A servo that tilts a robot's sensor head has to be fixed to the end of a square forearm tube.

- Tube: 20 mm outside, 17 mm inside, cut square. One side has two holes for M3 screws on its centre line, 8 and 18 mm from the end.
- Servo: its flat back is 32 x 36 mm and stands square to the tube's axis, centred on it. It has four M3 threads at ±13 mm both ways.
- The servo's back lies 5 mm beyond the tube's end.
- The servo must come off without disturbing the joint with the tube.
- Load: 6 N m of bending, the servo's stall torque.
- Two are needed a year, for use in dust and grit.

The servo's screws lie outside the tube, so the adapter is a plate with a plug. The plate is 34 mm square and fills the 5 mm between tube and servo. Four screws go through it from the tube's side. Their heads pass the tube's corners with about 1.5 mm to spare, so the servo comes off while the plug stays in place.

The plug is 16.8 mm square and 24 mm long. The 0.1 mm all round is room for adhesive. Two M3 threads, 8 mm deep, take the screws through the tube's wall and back up the bond. Bending is no concern: 6 N m / 790 mm³ = 7.6 MPa in the full plug, and still under 10 MPa at the screw holes.

At two a year it is milled from a block of 6061 in three set-ups (from the plug's end, from the servo's face and from the side with the threads), which needs no weld and keeps the plate square to the plug.

The part in CadQuery (millimetres):

```python
"""Wrist adapter."""

import cadquery as cq

THREAD_PITCH = {2.5: 0.45, 3: 0.5, 4: 0.7, 5: 0.8, 6: 1}
TAP_DRILL = {2.5: 2.05, 3: 2.5, 4: 3.3, 5: 4.2, 6: 5}
CLEARANCE = {2.5: 2.9, 3: 3.4, 4: 4.5, 5: 5.5, 6: 6.6}


def grid(xs, ys):
    return [(x, y) for x in xs for y in ys]


BAR = 20
BAR_WALL = 1.5
PLUG_L = 28
PLUG = BAR - 2 * BAR_WALL - 0.2
SERVO_SCREWS = grid((-13, 13), (-13, 13))
ADAPTER_T = 5
ADAPTER = 34


def holes(part, face, points, d, depth):
    """Holes into the face whose outward normal is that of the workplane."""
    return part.copyWorkplane(face).pushPoints(points).circle(d / 2).cutBlind(-depth)


def tapped(part, face, points, m, depth):
    """Blind threads; the tap drill goes three pitches deeper."""
    part = holes(part, face, points, m, depth)
    return holes(part, face, points, TAP_DRILL[m], depth + 3 * THREAD_PITCH[m])


ADAPTER_SCREWS = (8, 18)

plug = (
    cq.Workplane("XY", origin=(0, 0, ADAPTER_T))
    .rect(PLUG, PLUG)
    .extrude(PLUG_L - 4)
    .edges("|Z")
    .fillet(1)
)

adapter = (
    cq.Workplane("XY")
    .rect(ADAPTER, ADAPTER)
    .extrude(ADAPTER_T)
    .edges("|Z")
    .fillet(3)
    .faces(">Z")
    .workplane(origin=(0, 0, ADAPTER_T))
    .pushPoints(SERVO_SCREWS)
    .hole(CLEARANCE[3])
    .union(plug)
)

plug_side = cq.Workplane("ZX", origin=(0, PLUG / 2, ADAPTER_T))
adapter = tapped(adapter, plug_side, [(z, 0) for z in ADAPTER_SCREWS], 3, 8)

result = adapter
```
